A portable launcher for a light aircraft has two sloping rails; each rests on a tall leg at its upper end. Heights are measured down from the rail's underside, where the leg begins.

- The foot is 994 mm down.
- Side plates grip the leg's top, on a 25.4 mm width. They use an M6 cross bolt at 44.6 mm and 4.8 mm rivets at 10.6 and 60.6 mm, on both sides.
- A crossbar with the tow line's spool meets the leg at 298.6 mm, and another at the foot. Corner plates on the rear face hold them, with 4.8 mm rivets at 327.9 and 369.9 mm, and at 42 and 84 mm above the foot.
- An M6 eye bolt crosses the leg at 298.6 mm.
- Bolts are tightened hard, round 9.5 mm sleeves if the leg is hollow.
- The line can pull the spool forward with 300 N, shared by two legs. Each also carries about 170 N downward.
- Carried by hand, used in rain. Quantity: 2,400 a year.

The leg is mostly a beam. With 150 N forward at 299 mm below the top and both ends held, the moment is 150 x 299 x 695 / 994 = 31 N m. Square tube of 25.4 mm with a 1.6 mm wall has a section modulus of about 1,140 mm³, less a rivet hole close by, so the stress is about 30 MPa. The 170 N downward is far below buckling, at about 10 kN.

Solid bar would weigh four times as much to carry. I take 6063-T6 tube, a stock extrusion that stands rain without paint, saw it to 994 mm and drill it in a jig.

A hard-tightened bolt would crush the thin walls. Each bolt hole is therefore 6.6 mm right through, and opened to 9.6 mm in one wall, so that a sleeve slides in and bears on the far wall. The rivet holes are 4.9 mm, through one wall each.

CAD program (OpenSCAD, mm):

```openscad
// Front leg. z runs up the leg, from the rail's top, 25.4 above the leg's upper end; y is forward.

$fn = 96;
eps = 0.1;

LEFT = -1;
RIGHT = 1;
SIDES = [LEFT, RIGHT];
TUBE = 25.4;
TUBE_WALL = 1.6;
FRONT_LEG = 994;
UPPER_BAR_Z = -324;
GUSSET_RIVETS = [42, 84];
RIVET_HOLE = 4.9;
LEG_BOLT_Z = -70;
BOLT_HOLE = 6.6;
PLATE_RIVETS_Z = [-36, -86];  // they fix each cheek plate to its leg without play
SLEEVE_HOLE = 9.6;

module tube(length) {
    linear_extrude(length)
        difference() {
            square(TUBE, center = true);
            square(TUBE - 2 * TUBE_WALL, center = true);
        }
}

module hole(d, depth) {
    translate([0, 0, -eps])
        cylinder(d = d, h = depth + 2 * eps);
}

// Hole from the left or right face inwards.
module side_hole(face, z, d, depth = 3 * TUBE_WALL) {
    translate([face * TUBE / 2, 0, z])
        rotate([0, -face * 90, 0])
            hole(d, depth);
}

// Takes a bolt, and in its right wall the bolt's sleeve.
module cross_hole(z) {
    side_hole(RIGHT, z, BOLT_HOLE, TUBE);
    side_hole(RIGHT, z, SLEEVE_HOLE);
}

module rivet_hole(x, z) {
    translate([x, -TUBE / 2, z])
        rotate([-90, 0, 0])
            hole(RIVET_HOLE, 3 * TUBE_WALL);
}

difference() {
    translate([0, 0, -TUBE - FRONT_LEG])
        tube(FRONT_LEG);

    for (z = [LEG_BOLT_Z, UPPER_BAR_Z])
        cross_hole(z);

    for (face = SIDES, z = PLATE_RIVETS_Z)
        side_hole(face, z, RIVET_HOLE);

    for (step = GUSSET_RIVETS, z = [UPPER_BAR_Z + TUBE / 2 - step, -TUBE - FRONT_LEG + step])
        rivet_hole(0, z);
}
```
